An electrical cabinet on a works vehicle has a lid screwed on from above. The joint needs a seal against dust and blown rain.
- Below: a flat steel frame, 550 x 560 mm outside, with an opening of 500 x 510 mm.
- Above: a sheet lid, 2 mm thick and flat over the frame, drawn down until 2 mm remains between lid and frame. Along the two 550 mm sides its edges are folded down, 2 mm outside the frame.
- Twelve M5 screws, 12 mm long, pass through the joint into open nuts welded under the frame, inside the cabinet. From the middle they lie at (±250, ±266), (±85, ±266) and (±262, ±70) mm.
- Painted, welded sheet is not quite flat, and the lid must not bow between screws.
- The lid comes off for service, and the seal should stay in place and be used again.
- 40 a year.

Thin sheet and twelve small screws call for a soft seal. Solid rubber would need more force than the lid can pass on between screws; closed-cell EPDM foam gives way easily, follows uneven paint and takes up no water.

It is 3 mm thick, so the 2 mm gap squeezes it by a third. That leaves some reserve where the gap opens a little, without crushing the cells. The foam alone would not stop the screws at 2 mm: tightened firmly, they would crush it around them and bow the lid. Two plain M5 washers, 10 mm wide and 1 mm thick, therefore lie round each screw as a stop, in holes of 11 mm. They stay in the foam when the lid is lifted. The program below draws the foam alone, so the 24 washers must be ordered with it.

The ring copies the frame, 550 x 560 mm with a 25 mm border. The full width gives it an ample face for glue on the frame, so it stays there when the lid is lifted. The screws and their washers sit in the 11 mm holes, with at least 5.5 mm of foam left towards the opening. That keeps water from creeping sideways out of a hole, but not from following the screw down through the frame and its open nut into the cabinet. The cabinet's designer is therefore asked for a rubber-faced M5 sealing washer, up to 3 mm thick, between each head and the lid, and for screws 16 mm long instead of 12. Lid, gap, frame and nut take 2 + 2 + 3 + 4 = 11 mm, and with the washer up to 14 mm, so a 12 mm screw would not fill its nut. Without the sealing washers, that way in stays open.

It is cut in one piece by laser. Strips would save foam but leave four joints at the corners, where such seals leak first.

CAD program (FreeCAD, mm):

```python
"""Lid gasket."""

import FreeCAD as App
import Part
from FreeCAD import Vector

SIDES = (-1, 1)
STOP_HOLE = 11  # clears the two plain M5 washers that hold the gap at 2 mm
CABINET_W = 560
CABINET_L = 550
GASKET_T = 3
RIM_W = 25
LID_SCREWS = [(s * x, t * y) for s in SIDES for t in SIDES for x, y in ((250, 266), (85, 266), (262, 70))]


def plate(length, width, thickness, holes=()):
    """A flat rectangle on z = 0, with holes (x, y, diameter)."""
    piece = Part.makeBox(length, width, thickness, Vector(-length / 2, -width / 2, 0))
    if holes:
        piece = piece.cut([Part.makeCylinder(d / 2, thickness, Vector(x, y, 0)) for x, y, d in holes])
    return piece


def frame(outside, opening, t, screws):
    piece = plate(*outside, t, [(*at, STOP_HOLE) for at in screws])
    window = plate(*opening, t)
    window = window.makeFillet(3, [e for e in window.Edges if e.BoundBox.ZLength > t / 2])
    return piece.cut(window)


t = GASKET_T

result = frame((CABINET_L, CABINET_W), (CABINET_L - 2 * RIM_W, CABINET_W - 2 * RIM_W), t, LID_SCREWS)
Part.show(result)
```
